Laboratory staff take a centrifuge's rotor off now and then with a 13 mm open spanner, and this part holds it on in between. It runs on the shaft's M5 x 0.8 thread, which stands 12.5 mm above the hub's flat top, 14 mm in diameter, and presses the hub down at a tightening torque of 2.5 N m. Four screw heads around the hub leave a free circle of 15.9 mm. The rotor turns anticlockwise at up to 2,500 rpm and brakes with 0.3 N m, which must not loosen the part; it is wiped with 70% ethanol. We need 3,000 a year.

Braking tries to unscrew a right-hand thread here, while running up tightens it. So the nut needs a lock that still lets it come off by spanner.

I turn it from 303 stainless, which cuts freely and withstands the cleaner. It is 15 mm across, to cover the hub's top and stay inside the screw heads, and 7 mm high, which gives almost nine turns of thread.

Two radial holes at half height take M3 set screws with nylon tips, which drag on the shaft's thread. The wall there is 5 mm thick, so a 5 mm screw ends flush.

Two flats, 13 mm apart, are milled on the upper 3.5 mm only. The foot stays round and keeps its full bearing face. The flats lie at right angles to the set screws, so the spanner's jaws do not cover them.

CAD program (FreeCAD, mm):

```python
"""Rotor nut."""

import FreeCAD as App
import Part
from FreeCAD import Vector

NUT_D = 15
NUT_H = 7
NUT_FLATS = 13
NUT_FOOT = 3.5

nut = Part.makeCylinder(NUT_D / 2, NUT_H)
nut = nut.makeChamfer(0.5, [e for e in nut.Edges if e.CenterOfMass.z > NUT_H - 0.01])
for side in (-1, 1):
    y = side * (NUT_FLATS / 2 + 2)
    nut = nut.cut(Part.makeBox(NUT_D, 4, NUT_H, Vector(-NUT_D / 2, y - 2, NUT_FOOT)))
nut = nut.cut(Part.makeCylinder(2.5, NUT_H + 2, Vector(0, 0, -1)))
nut = nut.cut(
    Part.makeCylinder(1.5, NUT_D + 2, Vector(-NUT_D / 2 - 1, 0, NUT_H / 2), Vector(1, 0, 0))
)

result = nut
Part.show(result)
```
